We need a support for the free end of a cross shaft in a powered prosthetic hand. The shaft's axis runs 12.7 mm above the frame's flat top. It turns in a bought flanged bush: 8 mm outside, 3 mm of seat behind a 12 mm flange. Take the face under that flange as datum; a turning crank leaves 5.2 mm free behind it.

The frame offers a 2.5 mm dowel standing 2 mm proud, 2 mm from the shaft's axis toward the fingers, and clearance holes for M2.5 screws from below, 5 mm to either side of the dowel along the hand. All three lie 2.5 mm behind the datum face. In a hard grip the bush passes on up to 1,200 N, toward the fingers. The hand is worn daily, with some damp. 200 a year.

The load acts 12.7 mm above the sole, so it tips the block with 1,200 × 12.7 = 15 N m. I mill it from 7075 plate, 5 mm thick, which leaves 0.2 mm to the crank. The foot is 15 mm long and reaches 9.5 mm ahead of the shaft. A sloping edge runs from the eye down to it, so the upright widens toward the frame, where it bends most.

The rear screw stands 12.5 mm behind the toe and holds the block down with about 1,200 N. The foot is 7 mm high to give both screws blind threads 5 mm deep. The dowel hole is reamed 0.03 mm over size, so the block slides on by hand but keeps its place.

The eye is 11 mm across. Its bore is 7.99 mm for a press fit, with a lead-in on the flange's side. Anodising protects it against damp.

The part in build123d (millimetres):

```python
"""Bearing block."""

import cmath
import math
from build123d import *

RUN = 0.03  # a pin runs in a hole reamed this much over
LEAD_IN = 0.3
FRAME_Z1 = 18
DOWEL_D = 2.5
SEAT_D = 8
TIGHT_SEAT_D = SEAT_D - 0.01
EYE_R = 5.5
BLOCK_T, BLOCK_L, BLOCK_FOOT, BLOCK_SCREW_AT = 5, 15, 7, 5
SHAFT_Z = 30.7


def polar(r, angle):
    return cmath.rect(r, math.radians(angle))


def xy(point):
    return (point.real, point.imag)


def spot(place, *at):
    return (place * Pos(*at)).position


def way(place, *along):
    return spot(place, *along) - place.position


ALONG_Y = Rot(-90, 0, 0)
FLIP = Rot(180, 0, 0)
CUT = Mode.SUBTRACT


def outline(points, radius=0):
    area = sum(a[0] * b[1] - a[1] * b[0] for a, b in zip(points, [*points[1:], points[0]]))
    with BuildSketch() as sketch:
        Polygon(*(points if area > 0 else points[::-1]), align=None)
        if radius:
            fillet(sketch.vertices(), radius)
    return sketch.sketch


def discs(d, *centres):
    with BuildSketch() as sketch:
        with Locations(*(centres or [(0, 0)])):
            Circle(d / 2)
    return sketch.sketch


def slab(sketch, start, end, mode=Mode.ADD, on=Plane.XY):
    """Extrudes a sketch between two heights over a plane."""
    plane = on if isinstance(on, Plane) else Plane(on)
    return extrude(plane.offset(start) * sketch, end - start, dir=plane.z_dir, mode=mode)


def drill(d, start, end, *centres, on=Plane.XY):
    slab(discs(d, *centres), start, end, CUT, on)


def turn(profile, mode=Mode.ADD, on=Location()):
    """Revolves a profile of (diameter, z) about z."""
    revolve(on * (Plane.XZ * outline([(d / 2, z) for d, z in profile])), Axis(on.position, way(on, 0, 0, 1)), mode=mode)


def mouth(d, on, size=LEAD_IN):
    """A lead-in where a hole of d opens toward +z."""
    turn([(0, 0), (d + 2 * size, 0), (0, -d / 2 - size)], CUT, on)


BLOCK_BASE = FRAME_Z1 - SHAFT_Z
BLOCK_SOLE = Pos(BLOCK_L / 2 - EYE_R, BLOCK_BASE, BLOCK_T / 2) * ALONG_Y
BLOCK_HOLES = [(side * BLOCK_SCREW_AT, 0) for side in (-1, 1)]

toe = BLOCK_L - EYE_R
with BuildPart() as block:
    slab(outline([(-EYE_R, BLOCK_BASE), (toe, BLOCK_BASE), (toe, BLOCK_BASE + BLOCK_FOOT), xy(polar(EYE_R, 35)), (-EYE_R, 0)]), 0, BLOCK_T)
    slab(discs(2 * EYE_R), 0, BLOCK_T)
    drill(TIGHT_SEAT_D, 0, BLOCK_T)
    mouth(TIGHT_SEAT_D, FLIP)
    drill(2.5, 0, 5, *BLOCK_HOLES, on=BLOCK_SOLE)
    drill(2.05, 0, 6, *BLOCK_HOLES, on=BLOCK_SOLE)
    drill(DOWEL_D + RUN, 0, -BLOCK_BASE, on=BLOCK_SOLE)

result = block.part
```
